A lifting unit of 1.6 kg, 0.3 kg of it 84 mm to the right, rides along a hollow arm on this part. The datum is the centre of the rail block's top, x right, y back, z up, in mm. The block is 27 wide, with M3 threads 3.5 deep at x ±10, y ±10, in a channel 30 wide; the arm spans x ±22 and its top is at z 11. An 8 mm screw runs at z 5.5; its nut, 10 across, reaches back to y -9 and has a flange seated at y -23 with holes at x ±9.5. The unit's column, with a 5 mm wall, stands against x 23, with M4 screws at y 3.5 and 15, z 26 and 42. A cable box sits at z 20, screwed from below at x -28.5, y -16 and 18. Inside the channel nothing may pass y 22.7, where the block meets its stop. Screw and rail need greasing in place. 100 a year.

The part must reach down into the channel, bridge the arm and hold a column at one side, so it is milled from one block of 6061, from below and above, and anodised.

A foot as wide as the rail block stands on it. Above the arm it spreads into a bridge 8 mm thick, 1 mm clear of the arm's top. The four M3 heads are sunk, with 13 mm of metal under them. The foot ends with the block at the rear, so only the block meets the stop.

A slot 10.4 mm wide through the foot passes the screw and the nut's body; the flange is screwed to the front.

At the right a lug 8 mm thick and 27 mm high takes the column's four screws. At the left a skirt hangs beside the arm with 1.5 mm of play, and the cable box's screws go up through it. A 2.5 mm duct from an M3 port at the front brings grease to the slot behind the nut. It serves the screw alone, as the block covers the rail there. The rail is greased through the arm's open top, along both its sides, with the unit run aside.

The part in FreeCAD (millimetres):

```python
"""Saddle. y = 0 is its front and z = 0 the arm's underside; the brief's datum lies at (0, 23, 16)."""

import FreeCAD as App
import Part
from FreeCAD import Vector

UP = Vector(0, 0, 1)
DOWN = Vector(0, 0, -1)
RIGHT = Vector(1, 0, 0)
FRONT = Vector(0, -1, 0)
BACK = Vector(0, 1, 0)
PITCH = {2: 0.4, 3: 0.5, 4: 0.7, 5: 0.8, 6: 1, 8: 1.25}
CLEARANCE = {3: 3.4, 4: 4.5, 5: 5.5}
COUNTERBORE = {3: 6, 4: 8, 5: 10}


def both(a, middle=0):
    return (middle - a, middle + a)


def grid(xs, ys, zs):
    """All points with these coordinates; each is a number or several."""
    xs, ys, zs = (v if isinstance(v, (tuple, list)) else (v,) for v in (xs, ys, zs))
    return [Vector(x, y, z) for x in xs for y in ys for z in zs]


RAIL_12 = {"top": 13, "block_w": 27, "block_l": 45.4, "along": 20, "across": 20}  # tapped from below
ARM_W = 44
ARM_H = 27
CHANNEL_FLOOR = 3
Y_AXIS_Z = 21.5
SADDLE_L, SADDLE_LEFT, SADDLE_TOP, Y_BLOCK_Y = 48, -34, 36, 23
COLUMN_X = (23, 45)
COLUMN_WALL = 5
JUNCTION_TOP = 67
Y_BLOCK_TOP = CHANNEL_FLOOR + RAIL_12["top"]

# Groups of like screws: diameter, length, the way the heads face, and the seats of the heads
Y_BLOCK_SCREWS = (3, 16, UP, grid(both(RAIL_12["across"] / 2), both(RAIL_12["along"] / 2, Y_BLOCK_Y), Y_BLOCK_TOP + 13))
Y_NUT_SCREWS = (3, 8, FRONT, grid(both(9.5), -3.5, Y_AXIS_Z))
GREASE_SCREW = (3, 4, FRONT, [Vector(1.5, 0, 32)])
COLUMN_SCREWS = (4, 12, RIGHT, grid(COLUMN_X[0] + COLUMN_WALL, (26.5, 38), (42, 58)))
JUNCTION_SCREWS = (3, 35, DOWN, grid(-28.5, (7, SADDLE_L - 7), 8))


def block(x, y, z):
    """A box between these bounds."""
    return Part.makeBox(x[1] - x[0], y[1] - y[0], z[1] - z[0], Vector(x[0], y[0], z[0]))


def rod(places, out, d, span):
    """A cylinder along that direction from each place."""
    return [Part.makeCylinder(d / 2, span[1] - span[0], place + out * span[0], out) for place in places]


def hole(places, out, d, depth):
    return rod(places, out, d, (-depth, 0))


def clear(screws, sunk=0):
    """Clearance holes, counterbored from that far above the seat."""
    d, length, out, places = screws
    tools = hole(places, out, CLEARANCE[d], length)
    if sunk:
        tools += rod(places, out, COUNTERBORE[d], (0, sunk))
    return tools


def tap(screws):
    """Tapped holes at the major diameter, with the tap's run-out past the tip."""
    d, length, out, places = screws
    return hole(places, out, d, length + 3.5 * PITCH[d])


foot, under, right = RAIL_12["block_w"] / 2, ARM_H + 1, COLUMN_X[0]
corners = [(SADDLE_LEFT, 8), (-ARM_W / 2 - 1.5, 8), (-ARM_W / 2 - 1.5, under), (-foot, under), (-foot, Y_BLOCK_TOP), (foot, Y_BLOCK_TOP), (foot, under), (right, under),
           (right, SADDLE_TOP), (SADDLE_LEFT, SADDLE_TOP)]
profile = Part.makePolygon([Vector(x, 0, z) for x, z in corners + corners[:1]])
saddle = Part.Face(profile).extrude(BACK * SADDLE_L)
saddle = saddle.fuse(block((right - 8, right), (21, 43.5), (SADDLE_TOP, JUNCTION_TOP - 4)))  # carries the column
saddle = saddle.cut(block(both(5.2), (0, SADDLE_L), (Y_BLOCK_TOP, ARM_H)))  # over the nut and screw
saddle = saddle.cut(block(both(foot), (Y_BLOCK_Y + RAIL_12["block_l"] / 2, SADDLE_L), (Y_BLOCK_TOP, under)))  # the foot ends with the rail's block, which alone meets the rear stop
saddle = saddle.removeSplitter()

holes = clear(Y_BLOCK_SCREWS, 8)
holes += clear(JUNCTION_SCREWS)
holes += tap(COLUMN_SCREWS)
holes += tap(Y_NUT_SCREWS)
holes += tap(GREASE_SCREW)
holes += hole(GREASE_SCREW[3], FRONT, 2.5, 21)  # on to the screw, behind the nut
holes += hole([Vector(GREASE_SCREW[3][0].x, 18, ARM_H)], DOWN, 2.5, 7)
for tool in holes:
    saddle = saddle.cut(tool)

result = saddle
Part.show(result)
```
